A small motor drives each propeller of a toy quadcopter through one right-angle gear pair. Design the motor's gear.

- Ratio 5.33 to 1. The mate is an acetal face gear with 48 teeth, module 0.3, pressure angle 20°, and teeth between 7.0 and 7.9 mm from the propeller's axis. Its teeth will be shaped to suit yours.
- The axes cross at right angles.
- Motor: front face 9.7 mm from the propeller's axis; knurled shaft 1.0 mm in diameter, 4.4 mm long.
- Speed up to 50,000 rpm; torque 2 mN·m at its peak.
- No lubrication after assembly; quiet running wanted.
- Four in each aircraft, 400,000 a year.

The ratio fixes 48 / 5.33 = 9 teeth. So few teeth have thin roots, so I shift the profile outward by 0.4 module. That would bring a full-height tooth almost to a point, and I cut the tip radius to 1.72 mm, which leaves a land of about 0.12 mm.

PA6 runs well and quietly against acetal, and injection moulding forms the teeth at once. At peak torque the tooth force is 2 / 1.4 = 1.4 N. On the 0.9 mm of face in mesh it bends the root, about 0.45 mm thick, with some 29 MPa, which PA6 bears for short peaks.

The gear is 3.2 mm long. Set 0.8 mm off the motor's face, it covers the mating teeth with at least 1 mm to spare at each end. The bore is 0.99 mm for a press on the knurl, with a small lead-in, and leaves 0.6 mm of wall under the teeth.

The part in CadQuery (millimetres):

```python
"""Pinion."""

from math import acos, cos, pi, radians, sin, tan
import cadquery as cq

MOTOR_SHAFT_D = 1.0
MODULE = 0.3
PINION_TEETH = 9
PRESSURE_ANGLE = 20
SHIFT = 0.4
BACKLASH = 0.08
PINION_TIP_R = 1.72
PINION_ROOT_R = 1.1
PINION_L = 3.2
KNURL_FIT = 0.01


def polar(r, angle):
    return r * cos(radians(angle)), r * sin(radians(angle))


PITCH_R = MODULE * PINION_TEETH / 2
BASE_R = PITCH_R * cos(radians(PRESSURE_ANGLE))


def half_tooth(r):
    """Half the angle, in radians, that a pinion tooth spans at radius r."""
    pitch, here = radians(PRESSURE_ANGLE), acos(min(BASE_R / r, 1))
    return (pi / 2 + 2 * SHIFT * tan(pitch)) / PINION_TEETH + tan(pitch) - pitch - tan(here) + here


def make_pinion():
    """Involute pinion along z, with a tooth on +x."""
    radii = [BASE_R + (PINION_TIP_R - BASE_R) * k / 4 for k in range(5)]
    flank = [(r, (half_tooth(r) - BACKLASH / 4 / r) * 180 / pi) for r in radii]
    right = [polar(r, -angle) for r, angle in flank]
    left = [polar(r, angle) for r, angle in reversed(flank)]
    tooth = (
        cq.Workplane("XY")
        .lineTo(*right[0])
        .spline(right[1:], includeCurrent=True)
        .threePointArc((PINION_TIP_R, 0), left[0])
        .spline(left[1:], includeCurrent=True)
        .close()
        .extrude(PINION_L)
    )
    pinion = cq.Workplane("XY").circle(PINION_ROOT_R).extrude(PINION_L)
    for k in range(PINION_TEETH):
        pinion = pinion.union(tooth.rotate((0, 0, 0), (0, 0, 1), k * 360 / PINION_TEETH))

    # A bore with a lead-in at its mouth.
    pinion = pinion.faces(">Z").workplane(origin=(0, 0, 0)).hole(MOTOR_SHAFT_D - KNURL_FIT)
    return pinion.faces("<Z").edges("%CIRCLE").edges(cq.selectors.RadiusNthSelector(0)).chamfer(0.1)


result = make_pinion()
```
